A robot's chin hangs on a pair of arms, ten a year. Datum: the hinge axis; mm forward (F) or behind (B), and below, with the jaw shut.
- Hinge: 5 mm brass journal, 3.6 mm long.
- Chin: its back at F59, held by an M2 screw from the front, 48.5 below.
- A cross piece joins the arms: tab 10 × 3 mm, centred F46, 36.5 below.
- A servo works one arm through a pin, fixed by an M2 screw, 24 from the hinge and 15° below level, behind it. Torque 0.17 N·m.
- At 33° open, both arms must rest on 6 mm round stops, centred B5.5, 47.7 below.
- A fixed plate, F49 to F52, ends 17 below; stay under it.
- The mechanism should be visible.

The arm is a flat lever with all its loads in one plane, so it is laser-cut from 3 mm clear acrylic. That leaves 0.6 mm of side play on the journal. Both arms are cut alike, and one simply has an unused tail.

From the hinge the arm slopes down and forward, then runs level to the chin. Its level part stays at least 28 mm below the hinge, 11 mm under the fixed plate. The straight rear edge of the slope is placed to touch the stop at 33°.

The slope is 13 mm wide at its narrowest: 170 / (3 × 13² / 6) = 2 MPa. The hinge hole is 5.3 mm in a 15 mm eye, and the tail carries a 2.2 mm hole for the pin's screw.

A thread in the edge of 3 mm acrylic would split it. The chin's screw therefore runs into a T-slot with a captive M2 nut. A 10.2 × 3.2 mm slot takes the cross piece's tab.

The part in FreeCAD (millimetres):

```python
"""Jaw arm. From the chin to the hinge, and on to the tail that the servo works.

x runs backward and y upward; the hinge axis is at (62, 135)."""

import math
import FreeCAD as App
import Part
from FreeCAD import Vector

THIN = 3
PLAY = 0.2  # of a tab in its slot
FIT = 0.3  # of a pivot in its hole
M2_HOLE = 2.2
TAB = 10
NUT_SEAT, NUT_SLOT = 4, 10  # from a plate's edge to its captive nut, and to the slot's end
NUT = {2: (4.0, 1.6), 3: (5.5, 2.4), 12: (15, 2.8)}  # ISO 4032, and a gland's lock nut: across flats, high
CHIN_SCREW_Z = 86.5
HORN_R = 16
JAW_Y, JAW_Z, JAW_OPEN = 62, 135, 30
JAW_TAIL = 1.5 * HORN_R
ARM_EDGE = [(THIN, 78), (26, 78, 14), (JAW_Y + 6, JAW_Z - 3), (JAW_Y - 4, JAW_Z + 5), (28, 107, 12), (THIN, 107)]
ARM_EYE, ARM_TAIL_END = 15, 10
CROSS_Z, CROSS_DEPTH = 97, 26
BUSH_JOURNAL = 5
SIDES = (-1, 1)


def polar(r, degrees, about=(0, 0)):
    return about[0] + r * math.cos(math.radians(degrees)), about[1] + r * math.sin(math.radians(degrees))


def outline(corners):
    """A plate through corners (x, y), or (x, y, radius) where they are rounded."""
    points = [Vector(c[0], c[1], 0) for c in corners]
    plate = Part.Face(Part.makePolygon(points + points[:1])).extrude(Vector(0, 0, THIN))
    for x, y, *radius in corners:
        if radius:
            middle = Vector(x, y, THIN / 2)
            edges = [e for e in plate.Edges if e.CenterOfMass.distanceToPoint(middle) < 0.001]
            plate = plate.makeFillet(radius[0], edges)
    return plate


def lever(a, a_d, b, b_d):
    """Two circles and the straight flanks between them."""
    way = math.degrees(math.atan2(b[1] - a[1], b[0] - a[0]))
    flank = math.degrees(math.acos((a_d - b_d) / 2 / math.hypot(b[0] - a[0], b[1] - a[1])))
    a1, a2, b1, b2 = (
        Vector(*polar(d / 2, way + s * flank, c), 0) for c, d in ((a, a_d), (b, b_d)) for s in SIDES
    )
    edges = [
        Part.LineSegment(a1, b1).toShape(),
        Part.Arc(b1, Vector(*polar(b_d / 2, way, b), 0), b2).toShape(),
        Part.LineSegment(b2, a2).toShape(),
        Part.Arc(a2, Vector(*polar(-a_d / 2, way, a), 0), a1).toShape(),
    ]
    return Part.Face(Part.Wire(edges)).extrude(Vector(0, 0, THIN))


def nut_slot(d):
    """T-slot for a screw and its captive nut, from an edge along +x."""
    flats, high = NUT[d]
    width, length = d + 0.3, flats + PLAY / 2
    screw = Part.makeBox(NUT_SLOT, width, THIN, Vector(0, -width / 2, 0))
    nut = Part.makeBox(high + 0.8, length, THIN, Vector(NUT_SEAT, -length / 2, 0))
    return screw.fuse(nut).removeSplitter()


JAW_PIN = polar(JAW_TAIL, -JAW_OPEN / 2, (JAW_Y, JAW_Z))

part = outline(ARM_EDGE)
part = part.fuse(lever((JAW_Y, JAW_Z), ARM_EYE, JAW_PIN, ARM_TAIL_END)).removeSplitter()
part = part.cut(Part.makeCylinder((BUSH_JOURNAL + FIT) / 2, THIN, Vector(JAW_Y, JAW_Z, 0)))
part = part.cut(Part.makeCylinder(M2_HOLE / 2, THIN, Vector(*JAW_PIN, 0)))
part = part.cut(nut_slot(2).translated(Vector(THIN, CHIN_SCREW_Z, 0)))
part = part.cut(Part.makeBox(
    TAB + PLAY, THIN + PLAY, THIN,
    Vector(THIN + CROSS_DEPTH / 2 - (TAB + PLAY) / 2, CROSS_Z - PLAY / 2, 0),
))

result = part.removeSplitter()
Part.show(result)
```
